Eight small screws trim the dose of a pump cassette, one for each tube. Once they are set at calibration nothing may turn them: not vibration, not handling, not a curious user. A service technician must still get at them without tools.

They are M3 socket head screws with heads 5.5 across and 3 high. The heads stand on the cassette's end wall at x ±8, ±14, ±20 and ±26 from its middle, in one row 8.2 above its lower edge. The wall is 85.6 wide and 12.8 high, and nothing may stand out past its upper or lower edge. Behind the heads there is free space.

The cassette is autoclaved at 121 °C with everything on it, up to 50 times, and wetted with detergent and ethanol. Please design whatever secures the heads. Each of the 1,000 cassettes a year gets one set.

If all eight heads sit in one elastic body, none can turn unless it slips in its own seat. Silicone grips, comes off by hand and stands the autoclave, so this is a single moulded silicone strip.

The pockets are 5.1 mm across for 5.5 mm heads. That stretches the rubber by 8% round each head and gives the grip. They are 2.8 mm deep against 3 mm heads, so the strip seats on the heads and stays 0.2 mm off the wall.

The screws are only 6 mm apart, which leaves 0.9 mm of rubber between pockets. The outer walls are thicker, 1.65 mm above and below and about 2 mm at the ends, and hold the row together. A closed back 1.5 mm thick covers the hexagon sockets.

The strip is 61 x 8.4 mm. The wall ends 4.6 mm above the middle of the row, so unstretched the strip stays 0.4 mm inside it. But each head takes up 3.3 mm² more than its pocket, and between its neighbours the rubber gives way mostly up and down: over the 6 mm pitch that is up to 0.28 mm a side. On the heads, the upper edge therefore still stays 0.1 mm inside the wall's. A strip 9 mm high could stand almost 0.2 mm past it, which the brief forbids. Its sides taper by 2° to leave the mould, and the undersize pockets need no core that moves.

The model, in build123d:

```python
"""Screw cover. It grips the heads of the calibration screws, so that they keep their setting.

Its origin is in the middle of the row, on the heads' outer faces; y points up and z toward the wall.
"""

from build123d import *

TUBES = [s * (8 + 6 * k) for s in (-1, 1) for k in range(4)[::s]]
HEAD = {"ISO4762": {3: 5.5, 4: 7}, "ISO7380": {3: 5.7, 4: 7.6}, "ISO10642": {3: 6.72, 4: 8.96}}
Z = Vector(0, 0, 1)
BASE = (Align.CENTER, Align.CENTER, Align.MIN)
CUT = Mode.SUBTRACT


def facing(at, way, x=None):
    """A place at a point, with its z along way."""
    return Plane(origin=at, x_dir=x, z_dir=way).location


def bore(mouths, way, d, depth, mode=CUT):
    with Locations(*[facing(p, way) for p in mouths]):
        Cylinder(d / 2, depth, align=BASE, mode=mode)


with BuildPart() as cover:
    with BuildSketch(Plane.XY.offset(2.8)):
        RectangleRounded(2 * TUBES[-1] + 9, 8.4, 3)  # the heads push each long side out by up to 0.28; the wall ends at 4.6
    extrude(amount=-4.3, taper=2)
    bore([(x, 0, 0) for x in TUBES], Z, HEAD["ISO4762"][3] - 0.4, 3)

result = cover.part
```
